- Holds a small motor in a toy gearbox so that its pinion meshes correctly with the first gear, 11 mm away.
- Datum: output axle at the middle plane; x aft, h up, y to port.
- Motor: flat can 12 × 10 × 15 mm, flats level, axis at x 0, h 8.95, front face at y 1.9, with a nose boss 4 mm across and 0.8 mm long. Torque up to 0.15 mN m.
- Two fixed steel pins, 2.5 mm, at x ±10.05, h 4.47. The first gear turns on the rear pin, its thrust face at y 3.2; another gear on the front pin has its face at y 8.2.
- A wheel's teeth pass 2.2 mm from the front pin's axis at y 6.1 to 7.7.
- The pins' outer supports begin at y −4.1.
- A rib in the gearbox, 1 mm wide at x 0, ends at y 3.1 and reaches down to h 12.7. The mount stops on it to port.
- The motor's rear boss, 5 mm across, sits in a 5.04 mm seat in the gearbox's starboard side.
- The 2.5 mm output shaft crosses at the datum and needs steadying during assembly.
- Nothing may stand above h 14.5.
- 100,000 a year, dry but splashed.

The mesh distance is the point of this piece, so the motor's bore and both pin bores are in one ABS moulding. Other pieces' errors then don't reach the first mesh.

A 1.2 mm plate lies against the motor's face. The nose is pressed into 3.97 mm. Two cheeks, 3 mm long, fit the can's sides and lower flat and stop it turning; the top is cut away at h 13.75.

On each pin a boss runs back to y −4, which gives 7.1 mm of guidance. For draft its bore opens from 2.54 mm to 2.66 at that end, so the pins alone would let the plate lean 0.8°, or 0.3 mm from pin to pin. The motor's rear boss, in its seat 16 mm behind the plate, keeps it square within 0.2°. The plate's port face, at y 3.1, is the first gear's thrust face with 0.1 mm of play. The front gear sits further out, so a sleeve reaches to y 8.1. It is open over 120° where the wheel's teeth pass.

A fork, 2.9 mm wide and open below, drops over the output shaft and steadies it. The mould parts at the motor's face.

The part in CadQuery (millimetres):

```python
"""Motor mount. The origin is on the axle at the boat's middle, z points to port and y up: the brief's y is z here, and its h is y."""

import math
import cadquery as cq

SNUG = 0.03  # the bore is so much smaller than the motor's nose, which is pressed in
GRIP = 3.7
BARB_L = 1.1
SLIP = 0.04  # pilots and seats that go together by hand
LEAD_IN = 0.3
DRAFT = 0.6
LEAN = math.tan(math.radians(DRAFT))
BODY_HALF = 18  # half its length and half its width
PEG_REACH = BODY_HALF - GRIP - BARB_L  # the motor stays inside the tips of pegs pushed in through the gearbox's side walls
MODULE = 0.5
PINION_TEETH = 10
WHEEL_TEETH = 34
CENTRES = MODULE * (PINION_TEETH + WHEEL_TEETH) / 2
GEAR_PITCH = 2.5
FIRST_GEAR_Y = 3.6
THRUST_RING = 0.4
THRUST_R = 2.05
END_PLAY = 0.1
PIN_ANGLE = 24  # from the axle up to each gear pin
SHAFT_D = 2.5
RUNNING = 0.2
MOTOR_D = 12
MOTOR_FLATS = 10
MOTOR_L = 15
NOSE_D = 4
MOTOR_BACK_Y = 0.1 - PEG_REACH
MOTOR_FACE_Y = MOTOR_BACK_Y + MOTOR_L
MOUNT_T, MOUNT_CHEEK, CHEEK_GAP, MOUNT_ARM, MOUNT_FORK = 1.2, 3, 5, 5.4, 6.4
PIN_POST_R, PIN_POST_Y = 2.4, -4  # the mount's bosses meet the starboard plate's posts there
SLEEVE_ARC = 240  # a thrust sleeve is open toward the wheel that passes it


def polar(r, angle):
    return r * math.cos(math.radians(angle)), r * math.sin(math.radians(angle))


REAR_PIN, FRONT_PIN = polar(CENTRES, PIN_ANGLE), polar(CENTRES, 180 - PIN_ANGLE)
GREEN_GEAR_Y = FIRST_GEAR_Y + 2 * GEAR_PITCH
MOTOR = (0, REAR_PIN[1] + math.sqrt(CENTRES**2 - REAR_PIN[0] ** 2))


def turned(outline):
    """A round solid along z from its (radius, z) outline."""
    points = [(0, outline[0][1]), *outline, (0, outline[-1][1])]
    return cq.Workplane("XZ").polyline(points).close().revolve(360, (0, 0, 0), (0, 1, 0))


def thrust_sleeve(length):
    """A part of a tube round a gear pin, standing on z = 0 and open toward -x."""
    bore, lean = SHAFT_D / 2 + 0.05, length * LEAN
    return (
        cq.Workplane("XZ")
        .polyline([
            (bore, 0),
            (PIN_POST_R - 0.05, 0),
            (PIN_POST_R - 0.05 - lean, length - LEAD_IN),
            (THRUST_R, length),
            (bore + lean + 0.2, length),
            (bore + lean, length - 0.2),
        ])
        .close()
        .revolve(SLEEVE_ARC, (0, 0, 0), (0, 1, 0))
        .rotate((0, 0, 0), (0, 0, 1), -SLEEVE_ARC / 2)
    )


def can(length, room=0):
    """The motor's outline with room round it, extruded from the motor's face."""
    plane = cq.Workplane("XY", origin=(*MOTOR, MOTOR_FACE_Y))
    flats = plane.rect(2 * MOTOR_D, MOTOR_FLATS + 2 * room).extrude(length)
    return plane.circle(MOTOR_D / 2 + room).extrude(length).intersect(flats)


face, bore = MOTOR_FACE_Y + MOUNT_T, (SHAFT_D + SLIP) / 2

mount = can(MOUNT_T, MOUNT_T)
for pin, angle in ((REAR_PIN, -PIN_ANGLE), (FRONT_PIN, PIN_ANGLE)):
    middle = [(a + b) / 2 for a, b in zip(pin, MOTOR)]
    arm = cq.Workplane("XY", origin=(*middle, MOTOR_FACE_Y)).slot2D(CENTRES + MOUNT_ARM, MOUNT_ARM, angle).extrude(MOUNT_T)
    mount = mount.union(arm)

# a fork steadies the output shaft until the lid is on
fork = (
    cq.Workplane("XY", origin=(0, -SHAFT_D / 2, MOTOR_FACE_Y))
    .box(MOUNT_FORK, MOTOR[1], MOUNT_T, centered=(True, False, False))
    .edges("|Z")
    .fillet(0.8)
)
fork_slot = (
    cq.Workplane("XY", origin=(0, -SHAFT_D, MOTOR_FACE_Y))
    .slot2D(3 * SHAFT_D + 2 * RUNNING, SHAFT_D + 2 * RUNNING, 90)
    .extrude(MOUNT_T)
)
mount = mount.union(fork).cut(fork_slot)

# two cheeks key the can by its lower flat
gap = cq.Workplane("XY", origin=(*MOTOR, MOTOR_FACE_Y)).rect(CHEEK_GAP, 2 * MOTOR_D).extrude(-MOUNT_CHEEK)
mount = mount.union(can(-MOUNT_CHEEK, MOUNT_T).cut(can(-MOUNT_CHEEK, SLIP)).cut(gap))

# room for the neck foot
mount = mount.cut(
    cq.Workplane("XY", origin=(MOTOR[0], MOTOR[1] + MOTOR_FLATS / 2 - 0.2, 0))
    .box(2 * MOTOR_D, MOTOR_D, 2 * MOTOR_L, centered=(True, False, True))
)

post_lean = (MOTOR_FACE_Y - PIN_POST_Y) * LEAN
post = turned([(PIN_POST_R - post_lean, PIN_POST_Y), (PIN_POST_R, MOTOR_FACE_Y)])
pin_hole = turned([(bore + post_lean, PIN_POST_Y), (bore, MOTOR_FACE_Y), (bore, face - 0.2), (bore + 0.2, face)])
for pin in (REAR_PIN, FRONT_PIN):
    mount = mount.union(post.translate((*pin, 0))).cut(pin_hole.translate((*pin, 0)))

# for the gear on the front pin
mount = mount.union(
    thrust_sleeve(GREEN_GEAR_Y - THRUST_RING - END_PLAY - face + 0.2)
    .rotate((0, 0, 0), (0, 0, 1), 180 - PIN_ANGLE)
    .translate((*FRONT_PIN, face - 0.2))
)

nose_r, sink_r = (NOSE_D - SNUG) / 2, NOSE_D / 2 + 0.15
nose_hole = turned([(sink_r, MOTOR_FACE_Y), (nose_r, MOTOR_FACE_Y + sink_r - nose_r), (nose_r, face)])
mount = mount.cut(nose_hole.translate((*MOTOR, 0)))

result = mount
```
